- Joins a rubber tyre to the steel half-axle of a small toy robot, and carries a domed cover.
- Datum: the tyre's middle plane; outward is positive.
- Tyre: 22 mm outside, 17.7 mm bore, 2.6 mm wide, stretched on from outside. It must not walk off inward.
- Axle: 1.5 mm before knurling, ending at +2.6 mm. It is pressed in on its knurl, and its end should set the wheel's position.
- Gearbox wall at -2.9 mm; they must not rub. The axle, and the wheel with it, can shift 0.2 mm inward or outward.
- Cover: a spigot 15.9 mm across that reaches in to -0.6 mm, and a flange 19.8 mm across from +1.4 mm, which holds the tyre's outer side. It is cemented. Its hollow ends at +3.9 mm in the middle.
- Torque up to 13.4 mN m, 15 N pressed up on the tread, drops from 0.85 m.
- Yearly need: 400,000.

The tyre has to go on from outside, so the wheel has a flange on its inner side only, 19.8 mm across; the cover closes the other. The seat is 18 mm across, which stretches the 17.7 mm tyre enough to hold it.

Moulded in ABS, the wheel is a thin dish: a 1 mm rim, a 1.1 mm web and a hub 4.6 mm across inside the web and about 4 mm outside it. The rim's 16 mm bore takes the cover's spigot with 0.05 mm a side for cement. Cover and wheel then form a closed box.

The hub carries the torque. Its bore is 1.48 mm, tight on the axle over about 4.8 mm, with at least 1.1 mm of plastic round it. The bore is blind at +2.6 mm, so the axle's end stops the wheel at the right place. The 0.9 mm floor ends at +3.5 mm, 0.4 mm under the cover's middle.

Inward, the hub stops at -2.5 mm, 0.4 mm from the gearbox. When the axle shifts inward 0.2 mm is left for the tolerances of the mouldings. A hub that ended at -2.65 mm would keep only 0.05 mm, which they can use up, and the wheel might rub.

The model, in CadQuery:

```python
"""Wheel. Drawn about the tyre's middle plane, with z outward."""

import cadquery as cq

RIB = 1.0
PLAY = 0.1  # the rim's outer end stands this far beyond the tyre
KNURLED = 0.02
TYRE_X = 18.8
TYRE_W = 2.6
RIM_R, FLANGE_R, HUB_D = 9, 9.9, 4.6
AXLE_D = 1.5
AXLE_IN = 6.9
AXLE_L = 14.5
HUB_FLOOR = 0.9
CASE_X = 15.9
HUB_GAP = 0.4  # from hub to gearbox; the axle's shift inward takes 0.2 of it

half, hub_in, hub_out = TYRE_W / 2, CASE_X + HUB_GAP - TYRE_X, AXLE_IN + AXLE_L - TYRE_X
bore = (AXLE_D - KNURLED) / 2
wheel = (
    cq.Workplane("XZ")
    .polyline([
        (bore + 0.3, hub_in), (HUB_D / 2, hub_in), (HUB_D / 2, -half - 0.9), (FLANGE_R, -half - 0.9), (FLANGE_R, -half), (RIM_R, -half),
        (RIM_R, half - 0.2), (RIM_R - 0.3, half + PLAY), (RIM_R - RIB, half + PLAY), (RIM_R - RIB, 0.2 - half),
        (HUB_D / 2 - 0.3, 0.2 - half), (HUB_D / 2 - 0.4, hub_out + HUB_FLOOR), (0, hub_out + HUB_FLOOR), (0, hub_out), (bore, hub_out), (bore, hub_in + 0.3),
    ])
    .close()
    .revolve(360, (0, 0), (0, 1))
)

result = wheel
```
